On a robot's spray head, a manifold hangs in front of a flat beam, a little lower than the beam. This part joins the two.

Zero is the middle of the beam's front end, at its underside. The beam is 60 mm wide and has three 5.5 mm holes, 10 mm behind its end, at 0 and ±20 mm. The manifold's rear face stands in line with the beam's end and reaches from 12 to 28 mm below zero. It has two M6 threads, 20 mm down and 18 mm to each side.

The manifold weighs about 1 kg, with its centre 33 mm ahead. Allow 5 g as the robot swings. Release emulsion wets everything. Build rate: 2,000 heads a year.

A plain block reaches both faces: 60 mm wide like the beam, 28 mm high to the manifold's lower edge, and 20 mm long. It is 6061-T6, sawn from flat bar, which leaves only holes to machine.

Three M5 threads in the top take screws from the beam. Two 6.6 mm holes run through the length for the manifold's M6 screws. The threads' drilled holes end 11 mm down and the cross holes start at 16.7 mm, so they miss each other although they nearly line up from above.

At 5 g the manifold pulls with 50 N, or 1.6 N m at the joint. The lower edge is 8 mm from the screws, so they see about 200 N together, far below their preload. Anodising protects the block from the emulsion.

The part in CadQuery (millimetres):

```python
"""Tool neck. Zero is the middle of the robot's tool flange, with x to the front and z up; the brief's zero lies at x = 368, z = -18."""

import cadquery as cq

COARSE = {5: 0.8}
CLEARANCE = {6: 6.6}
TAP_RUN_OUT = 3  # pitches of drilled hole under a thread


def tap_drill(d):
    return round(d - COARSE[d], 1)


ADAPTER_H, BEAM_T = 8, 10
BEAM_UNDER = -ADAPTER_H - BEAM_T
NECK_POINTS = [(358, 20), (358, 0), (358, -20)]
BEAM_SCREW_M, BEAM_SCREW_LENGTH, BEAM_SCREW_GRIP = 5, 12, BEAM_T - 5

MANIFOLD = ((368, 434), (-97, 97), (BEAM_UNDER - 28, BEAM_UNDER - 12))
NECK = ((348, MANIFOLD[0][0]), (-30, 30), (MANIFOLD[2][0], BEAM_UNDER))
GALLERY_Z = sum(MANIFOLD[2]) / 2
NECK_SCREW_M, NECK_SCREW_CIRCLE = 6, 36

pitch = COARSE[BEAM_SCREW_M]
thread_depth = BEAM_SCREW_LENGTH - BEAM_SCREW_GRIP + 2 * pitch
(x0, x1), (y0, y1), (z0, z1) = NECK

piece = cq.Workplane("XY", origin=(x0, y0, z0)).box(x1 - x0, y1 - y0, z1 - z0, centered=False)

# Tapped holes for the screws from the beam
piece = (
    piece.copyWorkplane(cq.Workplane("XY", origin=(0, 0, BEAM_UNDER)))
    .pushPoints(NECK_POINTS)
    .cboreHole(tap_drill(BEAM_SCREW_M), BEAM_SCREW_M, thread_depth, depth=thread_depth + TAP_RUN_OUT * pitch)
)

# Clearance holes for the screws into the manifold
piece = (
    piece.copyWorkplane(cq.Workplane("YZ", origin=(x1, 0, GALLERY_Z)))
    .pushPoints([(NECK_SCREW_CIRCLE / 2, 0), (-NECK_SCREW_CIRCLE / 2, 0)])
    .hole(CLEARANCE[NECK_SCREW_M])
)

result = piece
```
